The earthed half of a gauge's SHV jack. Heights are from the top face of the pressure piece below, which is Ø28.5 with a 0.5 edge chamfer.

That face has a Ø10 central seat, 5 deep, and two M4 threads 20 apart on the X axis, for socket screws with Ø7 heads. A PTFE insulator, Ø6.55, runs through the middle; the top of its Ø9.5 collar lies at -3.5 and must be held down.

The mouth is at 24. To IEC 60498 the barrel is Ø9.6 and the bore Ø8.15 x 10.9 deep, with two Ø2 bayonet studs, 11 across, 4.2 below the mouth. A magnet unit with a Ø29.2 bore must slide over the whole part.

The cable can pull 30 N sideways, 30 above the mouth. The part carries the return current, at most 0.7 mA, and is handled often. We need 1,500 a year.

Side load on the cable is what loosens a jack pressed into a plate. I therefore turn barrel, base and hub in one from free-cutting brass, then nickel plate it for wear and contact.

The base is Ø28.5, inside the magnet unit's bore, and 2 mm thick. The cable's 30 N, 54 above the seat, presses near the rim, where the face below ends, with 30 x 54 / 13.75 = 118 N. Beside the barrel, 8.5 mm inward, that bends a 26.5 mm wide section to about 57 MPa, which brass bears.

A Ø9.95 hub, 3.5 long, centres the shell and holds the collar down. The Ø6.5 bore grips the PTFE by 0.05.

The lower barrel is Ø10.5. The studs are milled from the bar, so they cannot fall out, and their ends are turned to Ø11. They stand at right angles to the screws.

CAD program (CadQuery, mm):

```python
"""Connector shell. z = 0 is the top of its base, 2 mm above the pressure piece's top face."""

import cadquery as cq

EDGE, FINE_EDGE = 0.3, 0.1  # edge breaks
SLIP = 0.05  # play of centring seats, off the shaft
M4_CLEAR = 4.5
CAP_D = 28.5
HUB_SEAT_D = 10
BASE_T, BASE_PCD = 2, 20
HUB_H = 3.5
SHELL_H, BODY_D, BODY_H, BARREL_D = 22, 10.5, 10.5, 9.6
STUD_D, STUD_SPAN, STUD_DOWN = 2, 11, 4.2
JACK_BORE, JACK_DEPTH, SHELL_BORE = 8.15, 10.9, 6.5
STUD_AT = SHELL_H - STUD_DOWN

# bayonet studs, with turned ends
studs = (
    cq.Workplane("XZ", origin=(0, 0, STUD_AT))
    .circle(STUD_D / 2)
    .extrude(STUD_SPAN, both=True)
    .intersect(cq.Workplane("XY").circle(STUD_SPAN / 2).extrude(SHELL_H))
)

shell = (
    cq.Workplane("XY")
    .circle(CAP_D / 2)
    .extrude(-BASE_T)
    .edges("%CIRCLE")
    .chamfer(EDGE)
    .faces("<Z")
    .workplane()
    .circle((HUB_SEAT_D - SLIP) / 2)
    .extrude(HUB_H)
    .faces(">Z")
    .workplane()
    .circle(BODY_D / 2)
    .extrude(BODY_H)
    .faces(">Z")
    .workplane()
    .circle(BARREL_D / 2)
    .extrude(SHELL_H - BODY_H)
    .union(studs)
    .faces(">Z")
    .workplane()
    .cboreHole(SHELL_BORE, JACK_BORE, JACK_DEPTH)
)

shell = shell.faces("<Z").edges().chamfer(EDGE)
shell = shell.faces(">Z").edges(cq.selectors.RadiusNthSelector(0)).chamfer(EDGE)
shell = shell.faces(">Z").edges(cq.selectors.RadiusNthSelector(-1)).chamfer(FINE_EDGE)

result = (
    shell.faces(">Z")
    .workplane()
    .polarArray(BASE_PCD / 2, 0, 360, 2)
    .hole(M4_CLEAR)
)
```
